Plates on both sides of a conveyor's beam carry the ends of its rollers. One design has to serve at every corner, left and right.

Dimensions from the roller's axis:
- Bearing: 8 x 16 x 5 mm, its outer ring held in the plate.
- Beam: two M4 threads at 40 and 56 mm along the conveyor, on the axis's height.
- The roller must shift 3 mm in all, to tension the belt.
- Parts are pushed off the belt sideways across the plate. The belt's upper face is 21.5 mm above the axis, and nothing may stand above it.
- At one roller a gearmotor is screwed to the plate's outer face by two M4 on a diagonal, 19.5 mm along and 15 mm up or down. Its peak torque is 2.5 N m.

Need: 800 a year, for dry indoor use.

Everything here lies in one plane, so the cheek is a flat plate, laser cut from 5 mm aluminium 5052 and anodised. The thickness equals the bearing's width. The seat is reamed to 15.99 mm, which grips the 16 mm ring.

The plate is 90 x 40 mm. Its top edge is 20 mm above the axis and so 1.5 mm under the belt's face, and parts pass over it. Two slots, 5 mm wide with 3 mm of travel, take the M4 screws and let the roller move to tension the belt.

Four M4 threads surround the bearing although the gearmotor uses two. With both diagonals present, the same plate fits either hand. At 24.6 mm radius, 2.5 N m puts 51 N on each screw, which is little for an M4 in 5 mm of thread.

The model, in CadQuery:

```python
"""Roller cheek."""

import cadquery as cq

GRIP = 0.01

BEARING_688 = (8, 16, 5)
BELT_TAKE_UP = 3
ROLLER_D = 40
CHEEK_SIZE, CHEEK_NOSE, CHEEK_SLOTS = (90, ROLLER_D, 5), 24, (40, 56)  # its top is 1.5 mm under the belt's face
GEARBOX_BOLT = (19.5, 15)


def make_roller_cheek():
    return (
        cq.Workplane("XY")
        .box(*CHEEK_SIZE, centered=(True, True, False))
        .edges("|Z")
        .fillet(6)
        .translate((CHEEK_SIZE[0] / 2 - CHEEK_NOSE, 0, 0))
        .faces(">Z")
        .workplane(origin=(0, 0, 0))
        .hole(BEARING_688[1] - GRIP)
        .rarray(2 * GEARBOX_BOLT[0], 2 * GEARBOX_BOLT[1], 2, 2)
        .hole(4)
        .pushPoints([(x, 0) for x in CHEEK_SLOTS])
        .slot2D(BELT_TAKE_UP + 5, 5)
        .cutThruAll()
    )


result = make_roller_cheek()
```
